Three of these posts hold a small brake together and set its air gap; that makes 18,000 a year.

Take the magnet's pole face as datum. Behind it come 0.15 mm of air, a 2.7 mm armature and a 2.5 mm friction disc, and then a fixed plate, 1.5 mm thick, which the post must hold at exactly that distance for good. Ahead of the datum the magnet has a 4.47 mm hole, 2.5 mm deep. The plate's hole is 4.7 mm. Behind the plate a bracket has a sink 6.2 mm wide and 0.7 mm deep round each post.

The armature slides along the posts in slots 6.7 mm wide and leans on them with about 11 N each. The disc's edge passes 3.75 mm from the post's axis. An M3 screw runs through each post and clamps the whole brake. The post should not lead flux past the air gap.

The length between the shoulders does the real work: 0.15 + 2.7 + 2.5 = 5.35 mm, held within 0.02 mm, because any error is an error in the air gap. That calls for turning, from bar.

Stainless 304 keeps the flux out of the post. It is also ductile enough to be riveted.

The middle is 6.5 mm in diameter, which leaves 0.1 mm on each side in the armature's slots and 0.5 mm to the disc's edge. A 4.5 mm pin goes into the magnet with 0.03 mm of press. It is 2.3 mm long in a 2.5 mm hole, so the shoulder seats before the pin touches bottom.

At the other end a 4.5 mm neck passes the plate and is riveted over it. The head is 5.6 mm across and 0.5 mm high, so it sinks into the bracket and the plate lies flat. A 3.2 mm bore passes the screw and leaves 0.65 mm of wall at the pins, enough because the screw's clamping runs through the shoulders.

The model, in FreeCAD:

```python
"""Brake spacer, drawn as riveted.

It is turned with a straight 4.5 mm neck, which stands about 1.1 mm out of the plate and gives the metal for the head.
"""

import FreeCAD as App
import Part
from FreeCAD import Vector

SEAM = 0.2
HOUSING_L = 16.5
FRONT_AT = HOUSING_L
RECESS_DEPTH = 2.5
BRAKE_PLATE_T = 1.5
ARMATURE_T = 2.7
BRAKE_GAP = 0.15
DISC_T = 2.5
SPACER_D = 6.5
SPACER_BORE = 3.2
SPACER_PIN_D = 4.5
SPACER_PIN_L = 2.3
RIVET_HEAD_D = 5.6
RIVET_HEAD_T = 0.5
BRAKE_PLATE_AT = FRONT_AT + RECESS_DEPTH - BRAKE_PLATE_T
DISC_AT = BRAKE_PLATE_AT - DISC_T
ARMATURE_AT = DISC_AT - ARMATURE_T
POLE_FACE_AT = ARMATURE_AT - BRAKE_GAP
SPACER_L = BRAKE_PLATE_AT - POLE_FACE_AT


def section(*corners):
    """A half section about the z axis, from (r, z) corners."""
    points = [Vector(r, 0, z) for r, z in corners]
    return Part.Face(Part.makePolygon(points + points[:1]))


RIVET_AT = SPACER_L + BRAKE_PLATE_T
SPACER_PIN = [(SPACER_PIN_D / 2 - SEAM, -SPACER_PIN_L), (SPACER_PIN_D / 2, 2 * SEAM - SPACER_PIN_L), (SPACER_PIN_D / 2, 0), (SPACER_D / 2, 0)]
SPACER_NECK = [(SPACER_D / 2, SPACER_L), (SPACER_PIN_D / 2, SPACER_L)]
end_d = RIVET_HEAD_D
end_l = RIVET_HEAD_T

spacer = section(
    (SPACER_BORE / 2, -SPACER_PIN_L),
    *SPACER_PIN,
    *SPACER_NECK,
    (SPACER_PIN_D / 2, RIVET_AT),
    (end_d / 2, RIVET_AT),
    (end_d / 2, RIVET_AT + end_l),
    (SPACER_BORE / 2, RIVET_AT + end_l),
).revolve(Vector(0, 0, 0), Vector(0, 0, 1), 360)

result = spacer
Part.show(result)
```
